- Covers the motor side and half the top of a wire feeder that rides on a robot's elbow.
- Datum: underside of the case floor at its middle; x along the case, y toward the motor side, z up.
- Case: 195 mm long. Its sill has an outer face at y 73, flat from z 4 to 18, with M3 nuts at x ±75, z 11.
- A strip along the top has its upper face at z 196.5 and reaches to y 24, with M3 threads at x ±75, y 17.
- The motor inside reaches y 67.
- A conduit passes outside at y 81. A door closes the other half of the top, up to y -8.
- Must keep off spatter and knocks, and come off for motor service.
- 300 a year.

One bend makes the whole cover: a side panel and a top flange in 1.5 mm DC01, laser cut and powder coated. Steel stands spatter and knocks better than plastic would.

The side's inner face lies on the sill at y 73, which leaves 6 mm to the motor. Its outer face is at 74.5, so the conduit passes 6.5 mm away. The lower edge starts at z 5, just above the sill's bend, so the panel seats on the flat.

The top flange runs in to y 8. It rests on 16 mm of the strip, enough for its screws at y 17, and stays clear of the door. The cover is as long as the case, 195 mm. Four 3.4 mm holes take M3 screws from outside, two in the side and two in the top, so a fitter removes it without opening the door.

The part in FreeCAD (millimetres):

```python
"""Feeder cover."""

import math
import FreeCAD as App
import Part
from FreeCAD import Vector

CLEAR = {3: 3.4, 4: 4.5, 5: 5.5, 6: 6.6, 8: 9, 10: 11, 12: 13.5}
FEEDER_L = 195
FEEDER_W = 146
FEEDER_H = 198
DOOR_T = 1.5
HINGE_SCREWS = (-75, -25, 25, 75)
X, Y, Z = Vector(1, 0, 0), Vector(0, 1, 0), Vector(0, 0, 1)


def folded(side, bottom, top, end, thickness, radius):
    """The section of a bent strip, up the side and back along the top; radius is that of the inside of the bend."""
    x = -FEEDER_L / 2
    y, z = side - thickness - radius, top - thickness - radius
    r = radius + thickness
    c = math.sqrt(0.5)
    a, b = Vector(x, side, bottom), Vector(x, side, z)
    d, e = Vector(x, y, top), Vector(x, end, top)
    f, g = Vector(x, end, top - thickness), Vector(x, y, top - thickness)
    h, i = Vector(x, side - thickness, z), Vector(x, side - thickness, bottom)
    edges = [
        Part.LineSegment(a, b).toShape(),
        Part.Arc(b, Vector(x, y + r * c, z + r * c), d).toShape(),
        Part.LineSegment(d, e).toShape(),
        Part.LineSegment(e, f).toShape(),
        Part.LineSegment(f, g).toShape(),
        Part.Arc(g, Vector(x, y + radius * c, z + radius * c), h).toShape(),
        Part.LineSegment(h, i).toShape(),
        Part.LineSegment(i, a).toShape(),
    ]
    return Part.Face(Part.Wire(edges))


CASE_SIDE, CASE_TOP = FEEDER_W / 2, FEEDER_H - DOOR_T
COVER_SILL_AT = [Vector(x, CASE_SIDE, 11) for x in HINGE_SCREWS[::3]]
COVER_TOP_AT = [Vector(x, 17, CASE_TOP) for x in HINGE_SCREWS[::3]]

outer = CASE_SIDE + DOOR_T
cover = folded(outer, 5, FEEDER_H, 8, DOOR_T, DOOR_T).extrude(X * FEEDER_L)
holes = [Part.makeCylinder(CLEAR[3] / 2, DOOR_T + 2, p - Y, Y) for p in COVER_SILL_AT]
holes += [Part.makeCylinder(CLEAR[3] / 2, DOOR_T + 2, p - Z, Z) for p in COVER_TOP_AT]
cover = cover.cut(holes)

result = cover
Part.show(result)
```
